- Carries one geared rotor of a toy quadcopter; 800,000 a year.
- It turns in two brass bushes with 2.0 mm bores. Datum: the lower bush's bottom face is z 0; the upper bush's top face is z 4.9.
- It is inserted from below, through a passage 3.7 across.
- A nylon gear is pressed on from above. Its bore is 1.52 across and 3.9 deep, and the rotor should end up with 0.2 of end play.
- The rotor pulls upward with 0.3 N at up to 12,000 rpm.
- In a crash the propeller is struck sideways with 30 N, 10.4 above the gear's lower face, and the shaft must not stay bent.

The crash sets the material. With a 1.6 mm gear seat, 30 x 10.4 = 312 N·mm acts on 0.40 mm³, which is about 780 MPa. Soft steel would stay bent; 23MnB4 hardened to 38 HRC yields near 1,050.

A head and two diameters at this volume suit cold heading. The journal is then ground.

The head, 3.1 across and 0.6 thick, fits the passage and takes the rotor's pull against the lower bush. The journal is 1.94 across, which leaves 0.06 mm in the bores, and 5.1 long: 4.9 over the bushes plus the 0.2 of end play. The gear is pressed down until it meets the journal's shoulder, so the play needs no gauge. Its seat is 3.6 long and 0.08 over the gear's bore, and is knurled to hold the gear on against the rotor's pull. The propeller sits on the gear's own post, so the driving torque bypasses the shaft, which takes only the friction of its bushes. The tip is bevelled to start the gear straight.

CAD program (OpenSCAD, mm):

```openscad
// Rotor shaft.

$fn = 96;

GEAR_Z = 27.6;
BOWL_Z = 22;
TOWER_TOP = 27.1;
BUSH_FLANGE = 0.4;
BUSH_RECESS = 1;
END_PLAY = 0.2;
SHAFT_D = 1.94;
SHAFT_HEAD_D = 3.1;
SHAFT_HEAD = 0.6;
SEAT_D = 1.6;
SEAT_L = 3.6;  // 30 N against the hub bends it with 780 MPa; at 38 HRC it yields at 1050
SHAFT_Z = BOWL_Z + BUSH_RECESS - BUSH_FLANGE - END_PLAY + (GEAR_Z - TOWER_TOP - BUSH_FLANGE);
JOURNAL_L = GEAR_Z - SHAFT_Z;

// Head, journal and the gear's seat; the head bears on z = 0.
module shaft_profile() {
    head = SHAFT_HEAD_D / 2;
    journal = SHAFT_D / 2;
    seat = SEAT_D / 2;
    tip = JOURNAL_L + SEAT_L;

    polygon([
        [0, -SHAFT_HEAD],
        [head - 0.2, -SHAFT_HEAD],
        [head, 0.2 - SHAFT_HEAD],
        [head, 0],
        [journal, 0],
        [journal, JOURNAL_L],
        [seat, JOURNAL_L],
        [seat, tip - 0.3],
        [seat - 0.15, tip],
        [0, tip]
    ]);
}

module shaft() {
    rotate_extrude() shaft_profile();
}

shaft();
```
